- Supports a pipe clamp inside a thin-walled leg of a car wash.
- Datum: the inside face of the leg's sheet, which is 1.2 mm stainless and shows on its other side.
- The pipe's axis runs 44 from the datum. Its clamp is 18 from axis to base, and sits on a stainless 304 weld plate 3 thick, 30 along the pipe and 50 across it.
- Load: under 50 N in any direction, from the pipe's weight and the jets' reaction.
- Spray and condensation reach it.
- The shop makes 240 a year.

From 44, the clamp takes 18 and its plate 3, so the seat has to stand 23 off the sheet. A solid block would need a weld that marks the visible face. A folded top hat needs only spot welds through two brims.

I fold it from 1.5 mm 304, close to the thickness of the leg's sheet, which suits spot welding. The crown is 64 across. Its outer bends take 3 at each side and leave 58 flat for the 50 wide plate. Along the pipe the hat is 40 long, so the 30 plate has 5 at each end for its weld. Each brim reaches 18 out, with room for the electrodes beside the wall.

The load is light, and the two upright walls carry it straight to the brims. The ends stay open, so water drains. It is tumbled before welding and coated with the leg.

The model, in FreeCAD:

```python
"""Clamp stand."""

import math
import FreeCAD as App
import Part
from FreeCAD import Vector

RIB_T = 1.5
STAND_OFF_W, STAND_OFF_L, STAND_OFF_BRIM = 64, 40, 18  # a top hat under each clamp of the leg pipe
CLAMP_H = 36
CLAMP_PLATE_T = 3
LEG_PIPE_OFF = 44


def outline(corners, x):
    """A closed wire at x through square corners (y, z, radius); the first corner is sharp."""
    points = [Vector(x, y, z) for y, z, radius in corners]
    edges = []
    last = points[0]
    for k in range(1, len(points)):
        p, radius = points[k], corners[k][2]
        if not radius:
            edges.append(Part.LineSegment(last, p).toShape())
            last = p
            continue
        back = (points[k - 1] - p).normalize()
        ahead = (points[(k + 1) % len(points)] - p).normalize()
        start = p + back * radius
        middle = p + (back + ahead) * (radius * (1 - math.sqrt(0.5)))
        end = p + ahead * radius
        edges.append(Part.LineSegment(last, start).toShape())
        edges.append(Part.Arc(start, middle, end).toShape())
        last = end
    edges.append(Part.LineSegment(last, points[0]).toShape())
    return Part.Wire(edges)


def mirrored(corners):
    return [(-y, z, radius) for y, z, radius in corners]


CLAMP_SEAT = LEG_PIPE_OFF - CLAMP_H / 2 - CLAMP_PLATE_T
# upper and lower side of half the folded sheet, with an inside bend radius of RIB_T
HALF_HAT = [
    (STAND_OFF_W / 2 + STAND_OFF_BRIM, RIB_T, 0),
    (STAND_OFF_W / 2, RIB_T, RIB_T),
    (STAND_OFF_W / 2, CLAMP_SEAT, 2 * RIB_T),
]
HALF_HAT_UNDER = [
    (STAND_OFF_W / 2 + STAND_OFF_BRIM, 0, 0),
    (STAND_OFF_W / 2 - RIB_T, 0, 2 * RIB_T),
    (STAND_OFF_W / 2 - RIB_T, CLAMP_SEAT - RIB_T, RIB_T),
]


def make_clamp_stand():
    corners = HALF_HAT + mirrored(HALF_HAT[::-1]) + mirrored(HALF_HAT_UNDER) + HALF_HAT_UNDER[::-1]
    section = Part.Face(outline(corners, -STAND_OFF_L / 2))
    return section.extrude(Vector(STAND_OFF_L, 0, 0))


result = make_clamp_stand()
Part.show(result)
```
